The moving upright rail of a CNC router's tool slide is closed at top and bottom by the same plate, 160 a year in all. With the rail's centre as datum, the rail is 60 mm wide and 20 mm deep and takes M5 screws at ±20 mm across. A V-slot, 9.2 mm wide at its mouth, runs down the middle of its back. A lead screw of 8 mm diameter turns 16.85 mm behind the centre in a 688 bearing (8 × 16 × 5 mm) at each end. A collar pushes the bearing outwards against the plate with up to 194 N. On top, a motor stands on three posts held by M3 screws, two at ±21.9 mm across level with the lead screw and one 38.8 mm behind the rail's centre. At the top of the travel the lower plate meets the lower edge of the carriage's front plate, 22.85 to 26.85 mm behind the rail's centre, and stops the slide against up to the same 194 N. Fine wood dust is present.

One plate for both ends means one blank and one setup; the lower copy simply leaves the post holes empty. I use 4 mm S235. The laser cuts the outline and the rail's screw holes. A mill then bores the bearing seat, which needs a truer bore than a laser leaves, and drills the post holes in the same clamping, so motor and screw line up.

The seat is 16 mm across and 3 mm deep, on the rail's side, so the thrust presses the bearing into its floor. The remaining 1 mm sees 194 / (π × 16 × 1) = 3.9 MPa in shear, little for this steel. A 13 mm relief, 0.3 mm deeper, keeps the turning inner ring off the floor, and a 9 mm hole clears the screw. The bearing stands 2 mm out of the seat, where its rim dips 1.15 mm into the rail's slot and clears the slot's edges by 0.25 mm.

The plate narrows towards the back. The lower copy needs its width as far as 26.85 mm, to stop the slide on the carriage; beyond that only the third post needs it. The stop bends the plate across the rail's screw holes, where 69 mm of width is left, with 194 × 26.85 / (69 × 4² / 6) = 28 MPa, little for this steel too.

The part in CadQuery (millimetres):

```python
"""End plate. Closes either end of the Z rail, and seats a 688 bearing on the rail's side."""

import math
import cadquery as cq

CELL = 20
PLATE = 4
M3 = 3
M4 = 4
M5 = 5
CLEAR = {M3: 3.4, M4: 4.5, M5: 5.5}
EDGE = 0.3  # lead-in chamfer
WASHERS = {"Washer": (10, 5.3, 1), "Washer M4": (9, 4.3, 0.8), "Large washer": (15, 5.3, 1), "Lock washer": (9, 5.3, 0.6),  # outside, bore, thickness
           "Spring washer": (8.8, 5.1, 1.6), "Spring washer M4": (7, 4.1, 1.2), "Shim": (8, 5, 2), "Screw shim": (12, 8, 1),
           "Contact washer": (12, 5.1, 1.1)}
BEARING_625, BEARING_688 = (5, 8.5, 16, 5), (8, 10.6, 16, 5)  # bore, inner ring, outside, width
WHEEL_RIB = 1
WHEEL_STACK = 2 * BEARING_625[3] + WHEEL_RIB
SPACER_L = 6.35
MIDDLE_SPACER_L = CELL - WHEEL_STACK
WHEEL_OUT = SPACER_L + WASHERS["Shim"][2] + WHEEL_STACK / 2  # middle of a wheel from its plate
PLATE_GAP = WHEEL_OUT - CELL / 2
NEMA17 = dict(side=42.3, length=48, front=8, rear=14, corner=4.5, holes=31, pilot=22, pilot_h=2, shaft=5, out=24)
GANTRY_Y = 460  # middle of the Y wheels
BEAM_FRONT = GANTRY_Y + 8
FRONT_FACE = BEAM_FRONT - PLATE_GAP - PLATE
Z_RAIL_Y = FRONT_FACE - WHEEL_OUT - MIDDLE_SPACER_L
NUT_BLOCK = (34, 12, 33)
SCREW_Y = FRONT_FACE - NUT_BLOCK[1] / 2
SCREW_BACK = SCREW_Y - Z_RAIL_Y
END_HALF_OUTLINE = [(8, -11, 12), (21, -15, 10), (40, -11, 3), (40, 22, 8), (16, 48, 8)]
END_SEAT_DEPTH, END_RELIEF, END_RELIEF_DEPTH, END_BORE = 3, 13, 0.3, 9
POST_R = NEMA17["holes"] / math.sqrt(2)
POSTS = [(-POST_R, SCREW_BACK), (POST_R, SCREW_BACK), (0, SCREW_BACK + POST_R)]  # the motor stands corner to the rail


def outline(corners, thickness):
    """A plate through corners (x, y, radius)."""
    body = cq.Workplane("XY").polyline([c[:2] for c in corners]).close().extrude(thickness)
    for x, y, radius in corners:
        if radius:
            corner = cq.selectors.NearestToPointSelector((x, y, thickness / 2))
            body = body.edges("|Z").edges(corner).fillet(radius)
    return body


def both_sides(half):
    return half + [(-x, y, radius) for x, y, radius in reversed(half)]


def cores(cells):
    return [(CELL * (k - (cells - 1) / 2), 0) for k in range(cells)]


plate = (
    outline(both_sides(END_HALF_OUTLINE), PLATE)
    .faces(">Z").workplane(origin=(0, 0, PLATE))
    .pushPoints(cores(3)[::2]).hole(CLEAR[M5])
    .faces(">Z").workplane(origin=(0, 0, PLATE))
    .pushPoints(POSTS).hole(CLEAR[M3])
)

plate = (
    plate
    .faces(">Z").workplane(origin=(0, SCREW_BACK, PLATE))
    .cboreHole(END_BORE, BEARING_688[2], END_SEAT_DEPTH)
    .faces(">Z").workplane(origin=(0, SCREW_BACK, PLATE))
    .circle(END_RELIEF / 2).cutBlind(-(END_SEAT_DEPTH + END_RELIEF_DEPTH))  # clears the inner ring
    .edges("%CIRCLE").edges(cq.selectors.NearestToPointSelector((0, SCREW_BACK, PLATE)))
    .chamfer(EDGE)
)

result = plate
```
